A flexible conduit with the gripper's cables runs along the top of a robot's forearm. Between its clips it would sag and chafe on the painted casting, so it needs a support beneath it.

- Datum: the M6 thread in the middle one of three flat seats. The other two threads lie 170 mm away on either side, along the forearm. All are 12 mm deep.
- Each seat is 24 mm long and reaches from 33 mm on the conduit's side of the thread to 11 mm on the other.
- The conduit is 28 mm outside. Its axis runs parallel to the row of threads, 23 mm to one side.
- Three bought clips hold it, with tabs 2 mm thick. Each uses one of the threads with an M6 screw 12 mm long, of which at least 6 mm must stay in the casting.
- Someone may lean on the conduit between two seats with 100 N.
- The support must not cut the conduit, or rust where it chafes.

Make 3,000 a year.

The conduit needs a flat bed between three seats that are already level, so a straight strip is enough: S235 sheet, 400 x 46 x 3 mm, laser-cut.

Three 6.6 mm holes on the 170 mm pitch let the clips' own screws hold the strip as well. Of the 12 mm screw, the clip takes 2 mm and the strip 3 mm, which leaves 7 mm in the casting.

Leaned on midway with 100 N, a 170 mm span sees 4.25 N m. With W = 46 × 3² / 6 = 69 mm³ that is 62 MPa, and it sags about half a millimetre.

Across its width the strip runs from 35 mm on the conduit's side of the threads to 11 mm on the other. The conduit's axis therefore lies 12 mm inside the edge. The ends stand 30 mm past the outer threads.

The corners are rounded 6 mm, because the conduit moves on them. That alone would leave the edges square from the laser, and they could cut the conduit. So a 1 mm radius runs all round on both faces, and is put on before plating. It takes 1.4% off W, and the stress stays at 62 MPa. The strip is zinc-plated: paint would soon rub through.

The part in CadQuery (millimetres):

```python
"""Conduit rail. The middle thread, the brief's datum, is at x = 9, y = 0; the conduit lies toward -x, and the seats are at z = 0."""

import cadquery as cq

SHEET = 3  # covers
TOOL_HOSE = 28
FOREARM_BOSSES = (420, 590, 760)


def clip_reach(d):
    """From the bundle's axis to the screw."""
    return d / 2 + 9


RAIL_BOLTS = [(clip_reach(TOOL_HOSE) - 14, FOREARM_BOSSES[1] - x) for x in FOREARM_BOSSES]
EDGE_R = 1  # all round on both faces, put on before plating: a square edge would cut the conduit

sheet = (
    cq.Workplane("XY", origin=(-3, 0, 0))
    .box(46, 400, SHEET, centered=(True, True, False))
    .edges("|Z")
    .fillet(6)
    .faces("|Z")
    .edges()
    .fillet(EDGE_R)
    .faces(">Z")
    .workplane(origin=(0, 0, 0))
    .pushPoints(RAIL_BOLTS)
    .hole(6.6)
)

result = sheet
```
